A 6 mm steel rod hangs through two plastic plates and carries a needle holder at its lower end. This part, between the plates, fixes the rod's height.

- Space between the plates: 11 mm high. Free play up and down should be about 0.2 mm.
- The rod passes through 6.1 mm holes in both plates.
- The needle pushes the rod upward with up to 30 N, and pulls it down with up to 10 N.
- A second sleeve, 11 mm across, stands 16 mm away between centres.
- The rod's height is set at assembly, with a tool from the front.
- Clean laboratory air; 200 a year.

The rod must be adjustable and then hold 30 N, which one M3 set screw does easily. The collar is therefore a ring with a single cross thread, turned from stainless bar and blackened.

Its length is 10.8 mm, so it fits the 11 mm space with 0.2 mm of play. The bore is 6.1 mm for the 6 mm rod. An outside diameter of 11 mm leaves a 2.45 mm wall, nearly five turns of M3 thread, and stays 5 mm clear of the neighbouring sleeve.

Pushed upward, its end face bears on the plastic plate. After the 0.3 mm chamfers about 50 mm² remain, so 30 N makes only 0.6 MPa. The thread sits at half height, where a key reaches it between the plates.

The model, in CadQuery:

```python
"""Rod collar. Caught between the head plates."""

import cadquery as cq

END_PLAY = 0.2
HEAD_T = 15
HEEL_H = 26
HANGER_HOLE = 6.1
COLLAR_D, COLLAR_L = 11, HEEL_H - HEAD_T - END_PLAY


def turned(profile):
    """A round body about z from its half section, as (diameter, z)."""
    return (
        cq.Workplane("XZ")
        .polyline([(d / 2, z) for d, z in profile])
        .close()
        .revolve(360, (0, 0, 0), (0, 1, 0))
    )


def tube_profile(bore, d, length, edge=0.3):
    return [(bore + 2 * edge, 0), (d - 2 * edge, 0), (d, edge), (d, length - edge), (d - 2 * edge, length), (bore + 2 * edge, length), (bore, length - edge), (bore, edge)]


cross_hole = (
    cq.Workplane("YZ", origin=(0, 0, COLLAR_L / 2))
    .circle(3 / 2)
    .extrude(COLLAR_D / 2)
)
collar = turned(tube_profile(HANGER_HOLE, COLLAR_D, COLLAR_L)).cut(cross_hole)

result = collar
```
